A robot vacuum's left drive wheel swings on an arm that is fitted from below. This part closes the arm's pocket and completes its pivot.

Axes: nose toward −y, z up from the floor, origin under the axle's middle.
- Chassis recess, roof at z 17.2, walls about 0.2 mm outside these corners (x, y): −68, −73.8; −112.5, −73.8; −115, −78.4; −121.6, −77.4; −126.4, −63; −131.7, −47; −131.7, −41.5; −92.5, −41.5; −92.5, −28; −68, −28.
- Pilot holes of 2.05 mm at (−74, −35.5), (−83.5, −70.3), (−117.5, −74); 1.74 mm at (−128.2, −45).
- Pivot axis along x at y −54.8, z 34. Carry the lower side of a 28.1 mm sleeve near x −98 and of a 6 mm trunnion near x −127.
- Through the recess's roof the arm's pocket is open from x −71 to −126 and from y −67.5 to −41.5. A slot for the trunnion, 6.3 mm wide at its narrowest below the pivot, continues it to x −128.1.
- The dropped arm rests on the edge at y −41.5, between x −113 and −123, with about 10 N.
- Continue the belly: z 12, falling to 10 beside the wheel and rising toward the rim. Round the side brush, whose axis stands at (−97.5, −89), it is dished: z 12 at a radius of 31 mm, 14.4 at 24 mm and 15.2 at 15 mm.
- 60,000 a year.

The cover is a skin, two half bearings and a stop in one piece, so I mould it in ABS, with the parting following the belly.

The skin is 2 mm thick. Four round seats, 8.4 mm across, reach the recess's roof. Tapping screws, three of 2.6 mm and one of 2.2 mm, pass through them with their heads sunk to z 15.6, which leaves 1.6 mm of plastic under each head. In the side brush's dish the skin is too high to hide them: two heads stand 0.7 and 1.1 mm proud of it, down to z 13.4, which is still above the flat belly.

A 2.6 mm rib with a round cradle carries the sleeve with about 0.13 mm of play. A narrow post ends 0.1 mm under the trunnion. Both stand up from the skin, so they draw straight out of the mould.

The arm's 10 N rests on a free edge. Three sloping ribs, 1.6 mm thick, carry that edge back to a long cross rib under the pivot, which stays 0.6 mm clear of the sleeve. The sloping ribs stand nearly 5 mm above the skin, and with straight sides they would drag in the mould; they need about 0.5° on each side, or 0.04 mm. I give them 0.6°, like the other ribs, so that they narrow from 1.6 mm at the skin to 1.5 mm at their highest.

The model, in FreeCAD:

```python
"""Left wheel cover."""

import math
import FreeCAD as App
import Part
from FreeCAD import Vector

DRAFT = 0.6  # degrees
BELLY_Z, FRONT_BELLY_Z = 10, 12
FLAT_R = 135  # end of the flat belly
PIVOT_Y, PIVOT_Z, ARM_X = -54.8, 34, 113.2
WHEEL_WELL = (92.5, 113.9, -41.5, 35.5)  # x0, x1, y0, y1
SLEEVE_R = 14.2
SLEEVE_L = 17
ARCH_X = 96.8
TRUNNION_D, TRUNNION_X = 6, 127.8  # its outer end
COVER_SEAT_Z, COVER_SCREW_Z = 17.2, 15.6
COVER_SCREWS, COVER_EDGE_SCREW = [(74, -35.5), (83.5, -70.3), (117.5, -74)], (128.2, -45)
BRUSH_X = 97.5
BRUSH_Y = -89
HUB_D = 24
DISH_R = 31

SLOPE = math.tan(math.radians(DRAFT))


def poly(corners, z=0.0, grow=0.0):
    """A polygon of counterclockwise (x, y) or (x, y, radius), at a height and grown."""
    points = [Vector(c[0], c[1], z) for c in corners]
    bends = []
    for k, p in enumerate(points):
        a = (p - points[k - 1]).normalize()
        b = (points[(k + 1) % len(points)] - p).normalize()
        p = p + Vector(a.y + b.y, -a.x - b.x, 0) * (grow / (1 + a.dot(b)))
        if len(corners[k]) == 2:
            bends.append((p,))
            continue
        r = max(corners[k][2] + grow * math.copysign(1, a.cross(b).z), 0.2)
        half = math.acos(a.dot(b)) / 2
        reach = r * math.tan(half)
        middle = p + (b - a).normalize() * (r * (1 / math.cos(half) - 1))
        bends.append((p - a * reach, middle, p + b * reach))
    edges = []
    for bend, following in zip(bends, bends[1:] + bends[:1]):
        if len(bend) > 1:
            edges.append(Part.Arc(*bend).toShape())
        edges.append(Part.LineSegment(bend[-1], following[0]).toShape())
    return Part.Wire(edges)


def rect(x0, x1, y0, y1):
    return [(x0, y0), (x1, y0), (x1, y1), (x0, y1)]


def tapered(corners, z0, z1, grow=0.0):
    """An outline drawn from z0 to z1; it narrows on the way by its draft."""
    body = Part.makeLoft([poly(corners, z0, grow), poly(corners, z1, grow - (z1 - z0) * SLOPE)], True, True)
    faces = []
    for face in body.Faces:
        round_side = any(isinstance(edge.Curve, Part.Circle) for edge in face.Edges)
        if isinstance(face.Surface, Part.BSplineSurface) and not round_side:
            # the loft's straight sides, as true planes
            points = [v.Point for v in face.OuterWire.OrderedVertexes]
            face = Part.Face(Part.makePolygon(points + points[:1]))
        faces.append(face)
    return Part.makeSolid(Part.makeShell(faces))


def tapered_disc(x, y, d, z0, z1):
    return Part.makeCone(d / 2, d / 2 - (z1 - z0) * SLOPE, z1 - z0, Vector(x, y, z0))


def revolved(*profile):
    """A section of (r, z) or (r, z, radius), turned about the z axis."""
    section = Part.Face(poly(profile)).rotated(Vector(0, 0, 0), Vector(1, 0, 0), 90)
    return section.revolve(Vector(0, 0, 0), Vector(0, 0, 1), 360)


COVER = [(68, -73.8, 5), (112.5, -73.8, 2.5), (115, -78.4, 3), (121.6, -77.4, 3), (126.4, -63), (131.7, -47),
         (131.7, WHEEL_WELL[2]), (WHEEL_WELL[0], WHEEL_WELL[2]), (WHEEL_WELL[0], -28), (68, -28, 7)]


def belly(t=0.0):
    """All that lies above the underside at the front right, t inside the skin."""
    flank, ramp = WHEEL_WELL[0] - 0.5, WHEEL_WELL[2]
    toe = [(-200, -200), (200, -200), (200, ramp + 3), (flank + 8, ramp + 3), (flank + 8, 30),
           (-flank - 8, 30), (-flank - 8, ramp + 3), (-200, ramp + 3)]
    crest = [(-200, -200), (200, -200), (200, ramp - 6), (flank - 16, ramp - 6), (flank - 16, 12),
             (16 - flank, 12), (16 - flank, ramp - 6), (-200, ramp - 6)]
    form = revolved((0, BELLY_Z + t), (FLAT_R - 1 - t / 4, BELLY_Z + t),
                    (FLAT_R + 35, BELLY_Z + 18 + 1.12 * t), (FLAT_R + 35, 90), (0, 90))
    # the front lies higher, to climb sills
    form = form.cut(Part.makeLoft([poly(toe, BELLY_Z - 1 + t), poly(crest, FRONT_BELLY_Z + t)], True, True))
    # dish round the brush
    dish = revolved((0, 11 + t), (DISH_R + 2.5, 11 + t), (DISH_R - 7, 14.7 + t, 24),
                    (HUB_D / 2 - 1, 15.5 + t), (0, 15.5 + t))
    return form.cut(dish.translated(Vector(BRUSH_X, BRUSH_Y, 0)))


def journal(play=0.14):
    """The room in which the right arm's sleeve turns."""
    length = SLEEVE_L + 3
    r = SLEEVE_R + play
    return Part.makeCone(r - length * SLOPE, r, length,
                         Vector(ARM_X - SLEEVE_L - 2, PIVOT_Y, PIVOT_Z), Vector(1, 0, 0))


def make_right_wheel_cover():
    cover = Part.Face(poly(COVER, 5)).extrude(Vector(0, 0, COVER_SEAT_Z - 5))
    cover = cover.cut(belly(2))
    inside = tapered(COVER, 4, COVER_SEAT_Z, -0.05)
    parts = [tapered_disc(x, y, 8.4, 5, COVER_SEAT_Z).common(inside) for x, y in COVER_SCREWS + [COVER_EDGE_SCREW]]

    # The lower halves of the arm's two bearings
    parts.append(tapered(rect(ARCH_X, ARCH_X + 2.6, PIVOT_Y - 12.4, PIVOT_Y + 12.4), 9, PIVOT_Z - 7.5).cut(journal()))
    parts.append(tapered(rect(TRUNNION_X - 2.3, TRUNNION_X + 0.1, PIVOT_Y - TRUNNION_D / 2, PIVOT_Y + TRUNNION_D / 2),
                         9, PIVOT_Z - TRUNNION_D / 2 - 0.1))

    # Ribs that carry the edge on which the dropped arm stops
    parts.append(tapered(rect(72, 125.2, PIVOT_Y - 1.8, PIVOT_Y), 9, PIVOT_Z - SLEEVE_R - 0.6))
    slope = [(PIVOT_Y - 0.5, 9), (WHEEL_WELL[2] - 0.5, 9), (WHEEL_WELL[2] - 0.5, 11.9), (PIVOT_Y - 0.5, 19)]
    for x in (115.4, 119.6, 123.6):
        side = Part.Face(Part.makePolygon([Vector(x - 1, y, z) for y, z in slope + slope[:1]]))
        rib = tapered(rect(x, x + 1.6, PIVOT_Y - 1, WHEEL_WELL[2]), 8, 20, 0.06)  # 1.6 thick at the skin
        parts.append(rib.common(side.extrude(Vector(4, 0, 0))))

    cover = cover.multiFuse(parts).removeSplitter()
    cover = cover.common(belly())

    for places, head_d, hole_d in ((COVER_SCREWS, 5.6, 2.9), ([COVER_EDGE_SCREW], 4.7, 2.5)):
        for x, y in places:
            cover = cover.cut(tapered_disc(x, y, head_d, 9, COVER_SCREW_Z))
            cover = cover.cut(Part.makeCylinder(hole_d / 2, COVER_SEAT_Z - 9, Vector(x, y, 9)))
    return cover.removeSplitter()


result = make_right_wheel_cover().mirror(Vector(0, 0, 0), Vector(1, 0, 0))
Part.show(result)
```
